This part bends and straightens the thumb's knuckle in an air-driven therapy glove. It spans two rigid collars on the back of the thumb.

- Each collar has a spigot 10.2 mm across in a ring-shaped seat, 12.2 mm across and 6 mm deep. The joint must seal and come apart without tools.
- In the grip, from the first seat's mouth, the second lies about 37 mm ahead and 15 mm off the axis, tilted by 38° the same way. That way is 48° round the axis from straight down to the cloth.
- At the collars the cloth lies 13 mm below the axis.
- At +100 kPa it pushes the collars apart with at least 10 N in the grip. At -60 kPa it pulls them together without buckling.
- It must itself end the opening stroke within 10° past straight.
- Relief pressure is 120 kPa. Expect some 130,000 strokes a year.
- 20,000 a year.

Push sets the diameter. Crests of 16 mm and roots of 10.9 mm average 13.45 mm, or 142 mm², which gives 14 N at 100 kPa before the pleats' spring. The crests still clear the cloth by 5 mm at the collars.

Eleven pleats share the movement over 43.5 mm. I mould them in the arch of the grip, so that opening and closing strain them to either side of rest. Folds have a 0.5 mm inside radius, flanks thin from nearly 0.9 mm at the roots to 0.6 mm, or 0.53 mm on the inside of the sharpest bends, and crests are 0.8 mm. Life and buckling need a test.

The roots are rings 2.4 mm wide. Under vacuum they meet at a length of about 25 mm and stop the stroke, by my estimate 8° past straight.

Each neck has a 9.7 mm bore, stretched over the spigot, and two beads squeezed by a fifth in the seat, with no glue. The material is TPE of 80 Shore A, injection-moulded on a core. It strips off with air at 48% stretch, as the 9.7 mm roots pass 14.4 mm crests.

The model, in FreeCAD:

```python
"""Thumb knuckle bellows. The origin is the middle of the first seat's mouth, with x along its axis.

The second seat lies off the axis toward -z, so straight down to the cloth is 48° round x from -z, toward -y.
"""

import math
import FreeCAD as App
import Part
from FreeCAD import Vector

CREST_D, ROOT_D, PLEAT_WALL, CREST_WALL = 16, 10.9, 0.6, 0.8  # the roots stretch by less than half as they pass the core's crests
ROOT_BORE = ROOT_D - 2 * PLEAT_WALL
FOLD_R, FOLD_ANGLE, CREST_SIZE = 0.5, 72, (2, 0.85)  # inside a fold, half the angle of its arc, and the width and height of a crest's ridge
STOP_RING, STOPPED = (2.4, 0.4), ("Knuckle", "Bowed", "Thumb knuckle")  # over a knuckle the roots are rings of this section, which stack and end the opening stroke
NECK_WALL, NECK_L, NECK_LAND, BEAD_W, BEAD_H, BEADS_AT = 0.85, 5.6, 0.6, 1, 0.4, (4.5, 2)
NECK_D = ROOT_BORE + 2 * NECK_WALL
ARCHES = {
    "Knuckle": (12, 44, (5, 13, 13, 8)),
    "Middle": (11, 41.5, (-17, 22, 22, 23, -3)),
    "End": (11, 41, (-3, 23, 22, 22, -8)),
    "Bowed": (10, 39.5, (-25, 25, 26, 25, -10)),
    "Thumb knuckle": (11, 43.5, (-13, 18, 18, 17, 16, -18)),
}
ORIGIN, AXIS = Vector(0, 0, 0), Vector(1, 0, 0)


def folds(kind):
    """The frame of each root and crest of a bellows, x along the air way."""
    pleats, length, turns = ARCHES[kind]
    count = 2 * pleats

    def heading(k):
        return sum(turn * min(max(k * len(turns) / count - i, 0), 1) for i, turn in enumerate(turns))

    step = App.Placement(Vector(length / count, 0, 0), App.Rotation())
    frames = [App.Placement()]
    for k in range(count):
        half = App.Placement(ORIGIN, App.Rotation(Vector(0, 1, 0), (heading(k + 1) - heading(k)) / 2))
        frames.append(frames[-1] * half * step * half)
    return frames


def line(a, b):
    return Part.makeLine(Vector(a[0], 0, a[1]), Vector(b[0], 0, b[1]))


def ridge(x, radius, width, height):
    """An arc whose top lies at a radius from the air way; with a negative height it is a trough."""
    return Part.Arc(
        Vector(x - width / 2, 0, radius - height),
        Vector(x, 0, radius),
        Vector(x + width / 2, 0, radius - height),
    ).toShape()


def fold_size(radius):
    return 2 * radius * math.sin(math.radians(FOLD_ANGLE)), radius * (1 - math.cos(math.radians(FOLD_ANGLE)))


def trough(d, size):
    return ridge(0, d / 2, size[0], -size[1])


def tip(edge, end):
    """The end of an edge with the lowest x (0) or the highest (-1)."""
    return sorted((v.Point for v in edge.Vertexes), key=lambda p: p.x)[end]


def pleated(kind, neck, root, crest):
    """A body of folds, each turned about its own axis, and the flanks between them. The neck is a run of edges from its mouth, root and crest are one edge each."""
    frames = folds(kind)
    turns = [(frames[0], neck)]
    turns += [(f, [crest if k % 2 else root]) for k, f in enumerate(frames[1:-1], 1)]
    turns.append((frames[-1], [e.mirror(ORIGIN, AXIS) for e in neck[::-1]]))

    def rim(frame, p):
        return Part.Vertex(frame.multVec(p)).revolve(frame.Base, frame.Rotation.multVec(AXIS), 360)

    faces = [edge.revolve(ORIGIN, AXIS, 360).transformed(f.toMatrix()) for f, edges in turns for edge in edges]
    for (f, a), (g, b) in zip(turns, turns[1:]):
        faces.append(Part.makeRuledSurface(rim(f, tip(a[-1], -1)), rim(g, tip(b[0], 0))))
    for end in (0, -1):
        frame, edges = turns[end]
        faces.append(Part.Face(Part.Wire([rim(frame, tip(edges[end], end))])))
    return Part.makeSolid(Part.Shell(faces))


def bellows_skin(kind):
    r, (width, height) = NECK_D / 2, CREST_SIZE
    ends = [-NECK_L, *[sense * BEAD_W / 2 - x for x in BEADS_AT for sense in (-1, 1)], 0]
    neck = [ridge((a + b) / 2, r + BEAD_H, BEAD_W, BEAD_H) if k % 2 else line((a, r), (b, r)) for k, (a, b) in enumerate(zip(ends, ends[1:]))]
    curve = Part.BezierCurve()
    curve.setPoles([Vector(side * width / 2, 0, CREST_D / 2 + (-height if side else height)) for side in (-1, 0, 1)])
    return pleated(kind, neck, trough(ROOT_D, fold_size(FOLD_R)), curve.toShape())


def bellows_room(kind, past=1):
    """The air inside."""
    root = trough(ROOT_BORE, STOP_RING if kind in STOPPED else fold_size(FOLD_R + PLEAT_WALL))
    return pleated(kind, [line((-NECK_L - past, ROOT_BORE / 2), (NECK_LAND, ROOT_BORE / 2))], root, ridge(0, CREST_D / 2 - CREST_WALL, *fold_size(FOLD_R)))


kind = "Thumb knuckle"

result = bellows_skin(kind).cut(bellows_room(kind))
Part.show(result)
```
